Behind a robot's elbow lie a belt drive and the plugs of the wrist's wiring, and fitters open this space to change the belt or part the plugs. The part encloses it against coolant splash. The housing's flat rear face is 170 mm wide and runs from 4 to 215 mm above the elbow axis; its upper corners have a radius of 76 mm, its lower ones, seen from behind, 50 mm on the right and 42 mm on the left, and its rim takes threads. A cable guide on the centre line, 140 mm up, stands 52 mm out of the face, and the harness bends round behind it and reaches 71 mm out at about 138 mm up. A 1 mm gasket, pressed to 0.8 mm, goes between. The elbow swings at up to 170°/s, so the part should be light. 400 a year.

The harness sets the depth. It reaches 71 mm out of the face, so I make the cover 77 mm deep with a 4.5 mm end wall; with the gasket that gives 73 mm inside. The sides follow the housing's outline and draw in toward the end, from 170 to 138 mm in width, which lets the casting leave the sand and saves weight. A356, sand-cast over one core, suits 400 a year.

Four M5 screws hold it: one at the top, one at the bottom and one on each side. Through the full depth they would have to be over 85 mm long. I let their heads bear 30 mm above the joint, on columns 28 mm across, so 40 mm screws do. The 20 mm recesses above the heads break out through the side walls, which leaves them open to a hex key. The joint face is milled first and the holes are made from it.

The part in build123d (millimetres):

```python
"""Elbow rear cover. Seen from behind, x runs to the right from the centre line and y up from the elbow axis; z runs out from the joint face."""

import math
from collections import namedtuple
from build123d import *

STOCK = 2.5  # machining allowance on castings
DRAFT = 1.1
LEAD = 0.6  # lead-in chamfer
PITCH = {3: 0.5, 4: 0.7, 5: 0.8, 6: 1, 8: 1.25, 10: 1.5, 12: 1.75, 14: 2, 16: 2}
CLEAR = {3: 3.4, 4: 4.5, 5: 5.5, 6: 6.6, 8: 9, 10: 11, 12: 13.5, 14: 15.5, 16: 18}
HEAD = {3: (5.5, 2.5), 4: (7, 3), 5: (8.5, 4), 6: (10, 5), 8: (13, 6), 10: (16, 8), 12: (18, 10), 14: (21, 12)}  # ISO 4762: head, key
UP = (Align.CENTER, Align.CENTER, Align.MIN)
Flat = namedtuple("Flat", "name at x0 x1 y0 y1 stock r", defaults=(STOCK, 0))  # an open face or, with r, a pocket
Seat = namedtuple("Seat", "name at d depth rough fit", defaults=(0, False))  # a bore or spot face, opened from the diameter rough
Holes = namedtuple("Holes", "name at points d depth kind sink fine", defaults=("drill", None, 0))  # drill, blind, ream, tap, tap through, countersink; sink: a counterbore; fine: a fine pitch
Slot = namedtuple("Slot", "name at length width depth")  # round-ended, along x, in the floor of a seat
Back = namedtuple("Back", "name at inner outer stock")  # a ring faced on the back of a flange


def facing(way, level, a=0, b=0):
    """The plane at that level which looks along way. Its x and y are (y, z), (x, z) or (x, y), mirrored as the view needs; a and b shift its origin."""
    sign = 1 if way[0] == "+" else -1
    origin, x_dir, z_dir = {"X": ((level, a, b), (0, sign, 0), (sign, 0, 0)), "Y": ((a, level, b), (-sign, 0, 0), (0, sign, 0)), "Z": ((a, b, level), (1, 0, 0), (0, 0, sign))}[way[1]]
    return Plane(origin, x_dir, z_dir)


REAR_COVER_ROWS = [(-STOCK, 85, 4, 215, 76, 50, 42), (36, 83, 8, 208, 72, 48, 42), (66, 79, 13, 197, 68, 44, 40), (77, 69, 23, 185, 60, 36, 32)]
REAR_COVER_SCREWS = [(76, 114), (-76, 114), (0, 205), (0, 15)]


def outline(points, at=Plane.XY):
    """A closed sketch through the points; a third number rounds that corner."""
    ends, edges = [], []
    for before, here, after in zip(points[-1:] + points[:-1], points, points[1:] + points[:1]):
        corner, r = Vector(here[:2]), here[2] if len(here) > 2 else 0
        a, b = (Vector(before[:2]) - corner).normalized(), (Vector(after[:2]) - corner).normalized()
        half = math.radians(a.get_angle(b)) / 2
        ends.append((corner + a * (r / math.tan(half)), corner + b * (r / math.tan(half))))
        if r:
            edges.append(Edge.make_three_point_arc(ends[-1][0], corner + (a + b).normalized() * (r / math.sin(half) - r), ends[-1][1]))
    edges += [Edge.make_line(start, end) for (_, start), (end, _) in zip(ends, ends[1:] + ends[:1])]
    with BuildSketch(at) as sketch:
        make_face(edges)
    return sketch.sketch


def slab(points, at, z0, z1, edge=0):
    """An outline extruded from z0 to z1 above the plane, with the edges at z1 rounded."""
    with BuildPart() as part:
        extrude(outline(points, at.offset(z0)), amount=z1 - z0, dir=at.z_dir)
        if edge:
            fillet(part.faces().sort_by(Axis(at.origin, at.z_dir * (z1 - z0)))[-1].edges(), edge)
    return part.part


def lean(depth):
    return depth * math.tan(math.radians(DRAFT))


def turned(profile, at=Plane.XY):
    """A profile of (radius, z) revolved about the plane's normal."""
    with BuildPart() as part:
        revolve(outline(profile, Plane(at.origin, at.x_dir, -at.y_dir)), axis=Axis(at.origin, at.z_dir))
    return part.part


def rod(d, z0, z1, at=Plane.XY, xy=(0, 0)):
    with BuildPart() as part:
        with Locations(Location(at) * Pos(*xy, min(z0, z1))):
            Cylinder(d / 2, abs(z1 - z0), align=UP)
    return part.part


def lofted(sections, ruled=False):
    with BuildPart() as part:
        loft(sections, ruled=ruled)
    return part.part


def oblong(x0, x1, y0, y1, r):
    return [(x1, y1, r), (x0, y1, r), (x0, y0, r), (x1, y0, r)]


def pitch_of(holes):
    return holes.fine or PITCH[holes.d]


def tap_drill(holes):
    return round((holes.d - pitch_of(holes)) * 20) / 20


def hole_profile(holes):
    r, depth = holes.d / 2, holes.depth
    mouth = [(0, 0), (r, 0)]
    if holes.sink:
        mouth = [(0, 0), (holes.sink[0] / 2, 0), (holes.sink[0] / 2, -holes.sink[1]), (r, -holes.sink[1])]
    if holes.kind == "countersink":
        mouth = [(0, 0), (holes.sink[0] / 2, 0), (r, r - holes.sink[0] / 2)]
    if holes.kind == "tap":
        core, run_out = tap_drill(holes) / 2, depth + 2 * pitch_of(holes)
        return [*mouth, (r, -depth), (core, -depth), (core, -run_out), (0, -run_out - 0.6 * core)]
    if holes.kind == "ream":
        return [*mouth, (r, -depth - 1), (0, -depth - 1 - 0.6 * r)]
    return [*mouth, (r, -depth), (0, -depth - 0.6 * r * (holes.kind == "blind"))]


def cutters(cut):
    """The solids that a face, seat or group of holes takes away."""
    if isinstance(cut, Holes):
        tool = turned(hole_profile(cut))
        return [Location(cut.at) * Pos(x, y) * tool for x, y in cut.points]
    if isinstance(cut, Flat):
        return [rod(2 * cut.r, 0, cut.stock + 1, cut.at) if 2 * cut.r == cut.x1 - cut.x0 else slab(oblong(*cut[2:6], cut.r), cut.at, 0, cut.stock + 1)]
    if isinstance(cut, Slot):
        with BuildPart(mode=Mode.PRIVATE) as slot:
            with BuildSketch(cut.at):
                SlotOverall(cut.length, cut.width)
            extrude(amount=-cut.depth)
        return [slot.part]
    if isinstance(cut, Back):
        return [turned(oblong(cut.inner / 2, cut.outer / 2, 0, cut.stock + 1, 0), cut.at)]
    if cut.rough < 0:
        r = -cut.rough / 2
        return [turned([(r - LEAD, 0), (cut.d / 2, 0), (cut.d / 2, -cut.depth), (r, -cut.depth), (r, -LEAD)], cut.at)]
    mouth = [(cut.d / 2 + LEAD, 0), (cut.d / 2, -LEAD)] if cut.fit else [(cut.d / 2, 0)]
    return [turned([(0, 0), *mouth, (cut.d / 2, -cut.depth), (0, -cut.depth)], cut.at)]


def elbow_section(at, w, z0, z1, top, near, far, inset=0, keel=False):
    w, z0, z1 = w - inset, z0 + inset, z1 - inset
    return outline([(w, z1, top - inset), (-w, z1, top - inset), (-w, z0, near - inset), *[(0, z0 - lean(w))] * keel, (w, z0, far - inset)], at)


def shell(skin, room):
    with BuildPart() as cover:
        add(skin)
        add(room, mode=Mode.SUBTRACT)
    return cover.part


def sunk_holes(points, size, top, seat, recess=0):
    """A cover's screw holes, counterbored from the height top down to seat."""
    return Holes("screw holes", Plane.XY.offset(top), points, CLEAR[size], top, sink=(recess or HEAD[size][0] + 2.5, top - seat))


def cover_cuts(extent, *holes):
    return [Flat("joint face", facing("-Z", 0), *extent), sunk_holes(*holes)]


def columns(points, d, height):
    """Leaves screw columns standing in the room that is being built."""
    for xy in points:
        add(rod(d, -10, height, xy=xy), mode=Mode.SUBTRACT)


REAR_COVER_SEAT = 30


def rear_cover_forms():
    def sections(inset):
        return [elbow_section(Plane.XY.offset(z - inset * (z > 60) * (z - 54) / 23), w, z0, z1, top, far, near, inset) for z, w, z0, z1, top, near, far in REAR_COVER_ROWS]

    with BuildPart() as room:
        loft(sections(4.5), ruled=True)
        columns(REAR_COVER_SCREWS, 28, 90)
    return lofted(sections(0), ruled=True), room.part


REAR_COVER_CUTS = cover_cuts((-88, 88, -218, 0), REAR_COVER_SCREWS, 5, 77, REAR_COVER_SEAT, 20)
blank = shell(*rear_cover_forms())
cuts = REAR_COVER_CUTS

with BuildPart() as part:
    add(blank)
    for kind in (Flat, Back, Seat, Slot, Holes):
        if tools := [tool for cut in cuts if isinstance(cut, kind) for tool in cutters(cut)]:
            add(tools, mode=Mode.SUBTRACT)

result = part.part
```
